We need the finger of a parallel gripper on a household robot; 800 a year, two to each gripper.

It hangs on two 4 mm steel pins and turns on both. Origin at the first pin, y toward the fingertip, x away from the opposite finger. The second pin is at x = 14, y = -22. The pins are held in pairs of leaves, one on each side of you, 12.2 mm apart.

When the gripper is shut, the two pads meet at x = -7.2. The pad is rubber, 2 mm thick, 12 mm wide, and is bonded on from y = 12 to 44. Nothing of yours may stand in front of it.

The pad pushes with 50 N or more in normal use and with 100 N at most. Fingertips should be slim enough to get under folded cloth, and smooth enough not to snag it. Hands get wiped with household cleaners.

Cloth decides the outline: the finger tapers from 11 mm at its root to 7 mm at the tip, and tumbling takes off the burrs. As the shape is the same through its whole thickness, it is cut by laser from 6061 plate. Only the thickness and the pin holes need care. Rolled plate can be some tenths of a millimetre too thick and would jam between the leaves, so the plate is milled on both faces to 12 mm, +0/-0.1, before it is cut. The holes are reamed in a jig. Anodising stands up to neutral cleaners, but not to strongly alkaline ones.

The thickness of 12 mm fits between the leaves with 0.1 mm on each side, and matches the pad's width. The holes are 4.1 mm, so the finger turns freely on pins that are fast in the leaves.

The back of the pad lies at x = -5.2, which puts the rubber's face at -7.2. At the root, 100 N at the tip gives 100 x 38 = 3,800 N mm. The section of 11 x 12 mm then sees 16 MPa, far under 6061's yield. The heel reaches round the second pin with rounded corners.

The part in CadQuery (millimetres):

```python
"""Finger."""

from math import radians, sin
import cadquery as cq

CRANK_PIVOT, LINK_PIVOT, GRIP_LINK, SHUT_ANGLE = (24, 108), (10, 130), 54, -3
FINGER_THICK = 12
PIN_D = 4
FINGER_LONG = 44
PAD_THICK = 2


def prism(points, thick):
    """Extrudes a polygon from the XY plane; a third number rounds that corner."""
    body = cq.Workplane("XY").polyline([p[:2] for p in points]).close().extrude(thick)
    for p in points:
        if p[2:]:
            corner = cq.selectors.NearestToPointSelector((p[0], p[1], thick / 2))
            body = body.edges("|Z").edges(corner).fillet(p[2])
    return body


HEEL = (CRANK_PIVOT[0] - LINK_PIVOT[0], CRANK_PIVOT[1] - LINK_PIVOT[1])
PAD_X = -LINK_PIVOT[0] - GRIP_LINK * sin(radians(SHUT_ANGLE))

back = PAD_X + PAD_THICK

result = (
    prism(
        [
            (back, FINGER_LONG),
            (back, -3, 5),
            (HEEL[0] - 2, HEEL[1] - 8, 5),
            (HEEL[0] + 8, HEEL[1] - 2, 5),
            (back + 11, 6, 8),
            (back + 7, FINGER_LONG, 3),
        ],
        FINGER_THICK,
    )
    .faces(">Z")
    .workplane(origin=(0, 0, 0))
    .pushPoints([(0, 0), HEEL])
    .hole(PIN_D + 0.1)
)
```
